Two steel jaws slide in a slot in the underside of a gripper's housing. This part closes the slot and carries the jaws from below. Datum: the joint with the housing, on the cylinder axis; jaws move along y.

- Housing: 43.5 × 46.5 mm, with M4 threads at (±15.25, ±17) and 3 mm pins at (−15.25, ±7) that stand out 4 mm.
- The jaw pair is 17.12 mm wide and hangs 2.46 mm below the joint, over the full depth. Play under it: 0.04 mm.
- Finger feet pass 14.5 mm below the joint.
- A 1.5 mm hexagon key must reach a set screw at (16.05, 4.8) from below.
- Load: 640 N downward from the jaws.
- Two million greased cycles; 1,000 pieces a year.

The jaws rub on this plate for life, so it is 16MnCr5, milled from flat bar, case-hardened and ground where it meets housing and jaws.

It is 8 mm thick with a channel 2.5 mm deep. The remaining 5.5 mm, spanning 30.5 mm between screws, sees 640 × 30.5 / 4 = 4.9 N·m, or about 21 MPa. It also leaves 6.5 mm above the finger feet.

The channel is 18.2 mm wide, wider than the jaws, so its 0.5 mm corner radii stay clear of them; only the floor guides. Those radii keep the hardened corners from cracking.

Four countersinks sink the M4 heads below the surface. The pins slip into 3.05 mm holes, which set the plate's position. A 2.5 mm through hole passes the key.

The model, in OpenSCAD:

```openscad
// Jaw cover. Origin in the middle of its outer face.

$fn = 96;

M4_CLEAR = 4.5;
M4_SINK = 9.2;
EDGE = 0.3; // broken edges and lead-ins
BODY_W = 43.5;
BODY_D = 46.5;
STROKE = 7;
COVER_T = 8;
COVER_R = 1;
CHANNEL_W = 18.2;
CHANNEL_H = 2.5;
COVER_SCREW_PITCH = [30.5, 34];
DOWEL_PITCH = 14;
DOWEL_SLIP_D = 3.05;
DOWELS = [for (side = [-1, 1]) [-COVER_SCREW_PITCH[0] / 2, side * DOWEL_PITCH / 2]];
CAM_ANGLE = 30;
ROOT_R = 0.5; // inside corners of hardened pieces
CAM_SLOPE = tan(CAM_ANGLE);
JAW_TRAVEL = STROKE * CAM_SLOPE;
SEAT_DEEP = 0.5;
TARGET_GAP = 0.3;
PIN_OFF = 2.75;
SET_SCREW_X = -4.9;
TARGET_X = BODY_W / 2 - SEAT_DEEP - TARGET_GAP;
KEY_HOLE_D = 2.5;
KEY_HOLE_AT = [TARGET_X + SET_SCREW_X, PIN_OFF + JAW_TRAVEL / 2]; // to the set screw, which moves with a jaw and stands here when the jaws are open
eps = 0.01;

module outline(inset = 0) {
    offset(r = COVER_R - inset)
        square([BODY_W - 2 * COVER_R, BODY_D - 2 * COVER_R], center = true);
}

module blank() {
    hull() {
        linear_extrude(COVER_T) outline(EDGE);
        translate([0, 0, EDGE]) linear_extrude(COVER_T - EDGE) outline();
    }
}

// Section of the channel, with its rounded roots and broken edges
module channel_profile() {
    w = CHANNEL_W / 2;
    hull() {
        for (side = [-1, 1])
            translate([side * (w - ROOT_R), COVER_T - CHANNEL_H + ROOT_R])
                circle(ROOT_R);
        translate([-w, COVER_T - CHANNEL_H + ROOT_R])
            square([CHANNEL_W, CHANNEL_H - ROOT_R + eps]);
    }
    polygon([
        [-w, COVER_T - EDGE],
        [w, COVER_T - EDGE],
        [w + EDGE + eps, COVER_T + eps],
        [-w - EDGE - eps, COVER_T + eps]
    ]);
}

// Through hole down from z = 0
module hole(d) {
    translate([0, 0, -COVER_T - eps])
        cylinder(h = COVER_T + 2 * eps, d = d);
}

// The same with a 90 degree countersink
module countersunk_hole(d, sink_d) {
    depth = (sink_d - d) / 2;
    hole(d);
    translate([0, 0, -depth])
        cylinder(h = depth + eps, r1 = d / 2, r2 = sink_d / 2 + eps);
}

difference() {
    blank();

    rotate([90, 0, 0])
        linear_extrude(BODY_D + 2, center = true)
            channel_profile();

    translate([0, 0, COVER_T]) {
        for (p = DOWELS)
            translate(p) countersunk_hole(DOWEL_SLIP_D, DOWEL_SLIP_D + 2 * EDGE);
        translate(KEY_HOLE_AT) hole(KEY_HOLE_D);
    }

    for (x = [-1, 1], y = [-1, 1])
        translate([x * COVER_SCREW_PITCH[0] / 2, y * COVER_SCREW_PITCH[1] / 2])
            mirror([0, 0, 1])
                countersunk_hole(M4_CLEAR, M4_SINK);
}
```
